Hold a worm in mesh with its wheel, inside a sealed camera head. Origin: the wheel's axis on the mounting face, z up.

- Wheel: 63 mm across, z 9 to 17.
- Worm: 18 across, 22 long, along x at y -38, z 13. Its two 8 × 19 × 6 bearings end at x -26 and 28.
- An M20 × 1 plug, 9 long, of which the inner 2.5 is a plain nose 18 across, presses on the bearing at -26 to take out end play.
- Motor plate: on x 28, M3 screws at (y, z) (-54, 5), (-54, 21), (-28.5, 21.5).
- Read head: on z 26, M3 screws at (x, y) (-24, -53.5), (-17, -53.5).
- M4 screws from below at (-22, -53.5) and (6, -53.5), in loose holes; set screws push on y -58 to set the mesh.

The wheel stalls at 6.5 N m on a 30 mm pitch radius. 200 a year.

Both bearings must share one axis, so they sit in one stiff piece: a U, milled from 6061-T6 bar, with the worm between its cheeks.

A single 19 mm bore runs through both cheeks and is cut in one pass. It needs no shoulders, because the motor plate stops one outer ring and the plug the other. 19 mm is also the core size of M20 × 1, so the far end of the bore is simply tapped, 8.5 deep. That cheek is 15 mm thick, for 6 of bearing and 9 of plug; the other is 8.

The bracket is 26 mm high, which leaves 3.5 mm over and under the bore. The 9 mm back wall clears the worm by 2 mm, and an arc clears the wheel by 1.5.

At the stall the worm pushes along its axis with 6.5/0.03 = 217 N. If the motor plate's front screw alone took that, the thin cheek would see 217 N × 12.5 mm / 85 mm³ = 32 MPa beside the bore.

Its flat base slides on the mounting face while the mesh is set.

The part in build123d (millimetres):

```python
"""Worm bracket."""

from build123d import *

PITCH = {3: 0.5, 4: 0.7, 5: 0.8, 6: 1, 8: 1.25, 16: 1.5, 20: 1}  # M16 and M20 are fine
CORE = {3: 2.5, 4: 3.3, 5: 4.2, 6: 5, 8: 6.8, 16: 14.5, 20: 19}
MODULE = 1
WHEEL_TEETH = 60
WORM_PITCH_D = 16
WORM_Y = -(WHEEL_TEETH * MODULE + WORM_PITCH_D) / 2
WORM_Z = 13
WHEEL_RIM_D = 63
WORM_BEARING, WORM_BEARINGS_AT = (8, 19, 6), (-26, 22)  # 698
BRACKET_HALF, BRACKET_CHEEK, BRACKET_FRONT, BRACKET_BACK, BRACKET_WALL, BRACKET_H = 28, 8, -25, -58, 9, 26
ADJUSTER_D = 20
ADJUSTER_L = 9
BRACKET_SCREWS, SENSOR_SCREWS = ([(x, BRACKET_BACK + BRACKET_WALL / 2) for x in pair] for pair in ((-22, 6), (-24, -17)))
PLATE_SCREWS, THRUST_SCREW = [(-54, 5), (-54, 21)], (-28.5, 21.5)
DOWN = (Align.CENTER, Align.CENTER, Align.MAX)
CUT = Mode.SUBTRACT
BELOW = (0, 0, -1)


def at(x, y, z=0, way=(0, 0, 1)):
    """A place on a face that looks along way."""
    return Location(Plane((x, y, z), z_dir=way))


def on(points, z=0, way=(0, 0, 1)):
    return [at(x, y, z, way) for x, y in points]


def within(frames, places):
    return [frame * place for frame in (frames if isinstance(frames, list) else [frames]) for place in places]


def turned_over(places, depth):
    """The same holes, seen from the far side of a wall."""
    return [place * Location((0, 0, -depth), (180, 0, 0)) for place in places]


def drill(places, d, depth):
    with Locations(*places):
        Cylinder(d / 2, depth, align=DOWN, mode=CUT)


def tap(places, d, depth):
    """Blind threads, with the core hole three pitches deeper."""
    drill(places, d, depth)
    drill(places, CORE[d], depth + 3 * PITCH[d])


def outline(points, radius=0, inset=0):
    """A polygon with rounded corners, drawn in by inset."""
    area = sum(a[0] * b[1] - a[1] * b[0] for a, b in zip(points, [*points[1:], points[0]]))
    with BuildSketch() as shape:
        Polygon(*(points if area > 0 else points[::-1]), align=None)
        if 0 < radius <= inset:
            offset(amount=-inset, kind=Kind.INTERSECTION)
        if radius:
            fillet(shape.vertices(), radius)
        if inset and not 0 < radius <= inset:
            offset(amount=-inset, kind=Kind.INTERSECTION)
    return shape.sketch


def rounded(x, y, radius):
    return outline([(x[0], y[0]), (x[1], y[0]), (x[1], y[1]), (x[0], y[1])], radius)


def raise_(sketch, low, high, mode=Mode.ADD):
    extrude(Pos(0, 0, low) * sketch, high - low, dir=(0, 0, 1), mode=mode)


BRACKET_END = WORM_BEARINGS_AT[0] - ADJUSTER_L
ADJUSTER_TAP_L = ADJUSTER_L - 0.5
WORM_AXIS = Location(Plane((0, WORM_Y, WORM_Z), x_dir=(0, 1, 0), z_dir=(1, 0, 0)))
MOTOR_FACE = Location(Plane((BRACKET_HALF, 0, 0), x_dir=(0, 1, 0), z_dir=(1, 0, 0)))


def bracket_plan():
    inner, wall = BRACKET_HALF - BRACKET_CHEEK, BRACKET_BACK + BRACKET_WALL
    with BuildSketch() as plan:
        add(rounded((BRACKET_END, BRACKET_HALF), (BRACKET_BACK, BRACKET_FRONT), 1))
        add(rounded((-inner, inner), (wall, 0), 4.5), mode=CUT)
        Circle(WHEEL_RIM_D / 2 + 1.5, mode=CUT)
    return plan.sketch


with BuildPart() as bracket:
    raise_(bracket_plan(), 0, BRACKET_H)
    drill([WORM_AXIS * Pos(0, 0, BRACKET_HALF)], WORM_BEARING[1], BRACKET_HALF - BRACKET_END)
    drill(turned_over([WORM_AXIS], -BRACKET_END), ADJUSTER_D, ADJUSTER_TAP_L)
    tap(on(BRACKET_SCREWS, 0, BELOW), 4, 12)
    tap(within(MOTOR_FACE, on(PLATE_SCREWS)), 3, 7)
    drill(within(MOTOR_FACE, on([THRUST_SCREW])), 3, BRACKET_CHEEK)
    tap(on(SENSOR_SCREWS, BRACKET_H), 3, 7)

result = bracket.part
```
